Two diagonal stays brace the lift point of a 135 kg underwater vehicle. This part joins each end of a stay to a fixed lug.

- Lug: 8 mm thick, with a 6.1 mm hole for an M6 bolt. Measured from the bolt's centre along the stay, the lug's corner reaches 17 mm.
- Stay: a 12 mm rod in line with the bolt's centre. Its last 24 mm are threaded M10, and carry a lock nut 8.4 mm high.
- Rod, nut and bolt are stainless steel. So is the upper lug, whose plate carries a zinc anode.
- Load: 2440 N of pull at the lift test, if the stays take all of it.
- The stay's length must be adjustable before the bolt goes in.
- Sea water to 1000 m.
- 120 a year.

A pull of 2440 N is modest, so aluminium is enough: it mills quickly and is anodised against the sea. Beside stainless steel the anodising alone is not enough: where the rod's thread or the bolt wears it through, the aluminium corrodes first, and the zinc helps only where metal touches metal. So thread and bolt go in with waterproof grease, and the forks are inspected whenever the zinc is renewed. I start from a block 20 × 18 × 56 mm and cut the slot with a disc.

The slot is 8.3 mm wide, 0.3 mm more than the lug, and leaves two cheeks of 4.85 mm. The bolt presses on them with 2440 / (2 × 4.85 × 6) = 42 MPa. The slot runs 20 mm past the bolt's centre, because the lug's corner reaches 17 mm; a shorter one would soon strike it.

The other end is tapped M10, 16 mm deep. Turning the fork on the rod before it is bolted sets the length in half turns of 0.75 mm, and the nut locks it. About 4 mm of metal remain between the drilled hole's tip and the slot. The two corners beyond the bolt are rounded to 6 mm.

CAD program (build123d, mm):

```python
"""Stay fork."""

from functools import cache
from math import acos, radians, sin, tan
from build123d import *

UP = (0, 0, 1)
DOWN = (0, 0, -1)
FORE = (0, -1, 0)
CUT = Mode.SUBTRACT
PITCH = {3: 0.5, 4: 0.7, 5: 0.8, 6: 1, 7: 0.75, 8: 1.25, 10: 1.5, 12: 1.75, 14: 1.5, 20: 2.5}
LUG_T = 8
FORK_W = 20
FORK_T = 18
FORK_L = 46
FORK_THROAT = 20
FORK_THREAD = 16


def outline(points):
    """A face inside the points (x, y); a third number rounds that corner."""
    corners = [Vector(*p[:2]) for p in points]
    bends = []
    for k, point in enumerate(points):
        here, radius = corners[k], point[2] if len(point) > 2 else 0
        back, on = (corners[k - 1] - here).normalized(), (corners[(k + 1) % len(points)] - here).normalized()
        half = acos(max(-1, min(1, back.dot(on)))) / 2
        leg = radius / tan(half)
        bends.append([here + back * leg, here + (back + on).normalized() * (radius / sin(half) - radius), here + on * leg] if radius else [here])
    edges = []
    for bend, following in zip(bends, bends[1:] + bends[:1]):
        if len(bend) == 3:
            edges.append(Edge.make_three_point_arc(*bend))
        if (following[0] - bend[-1]).length > 1e-6:
            edges.append(Edge.make_line(bend[-1], following[0]))
    return Face(Wire(edges))


def rectangle(x0, x1, y0, y1, radius=0):
    return [(x0, y0, radius), (x1, y0, radius), (x1, y1, radius), (x0, y1, radius)]


def at(origin, z=UP, x=None):
    return Location(Plane(origin=origin, z_dir=z, x_dir=x))


def pad(points, start, end, plane=Plane.XY, mode=Mode.ADD):
    extrude(plane.offset(start) * outline(points), end - start, dir=plane.z_dir, mode=mode)


def sink(mouths, way, profile):
    tool = Solid.revolve(Plane.XZ * outline([(0, 0), *profile]), 360, Axis.Z)
    add([tool.moved(at(mouth, way)) for mouth in mouths], mode=CUT)


def drill(mouths, way, diameter, depth, seat=None, point=False):
    """Plain holes; seat: a counterbore's diameter and depth; point: blind, ending in the drill's cone."""
    r = diameter / 2
    mouth = [(seat[0] / 2, 0), (seat[0] / 2, seat[1]), (r, seat[1])] if seat else [(r, 0)]
    sink(mouths, way, [*mouth, (r, depth), (0, depth + point * r * tan(radians(31)))])


def tap(mouths, way, size, depth):
    """Blind threads, drilled two pitches deeper."""
    core, floor = (size - PITCH[size]) / 2, depth + 2 * PITCH[size]
    sink(mouths, way, [(size / 2, 0), (size / 2, depth), (core, depth), (core, floor), (0, floor + core * tan(radians(31)))])


def fork(gap, thread):
    with BuildPart() as p:
        pad(rectangle(-FORK_W / 2, FORK_W / 2, -FORK_W / 2, FORK_L, 6)[:2] + [(FORK_W / 2, FORK_L), (-FORK_W / 2, FORK_L)], -FORK_T / 2, FORK_T / 2)
        pad(rectangle(-FORK_W, FORK_W, -FORK_W, FORK_THROAT), -gap / 2, gap / 2, mode=CUT)
        drill([(0, 0, FORK_T / 2)], DOWN, 6.1, FORK_T)
        tap([(0, FORK_L, 0)], FORE, thread, FORK_THREAD)
    return p.part


@cache
def make_stay_fork():
    return fork(LUG_T + 0.3, 10)


result = make_stay_fork()
```
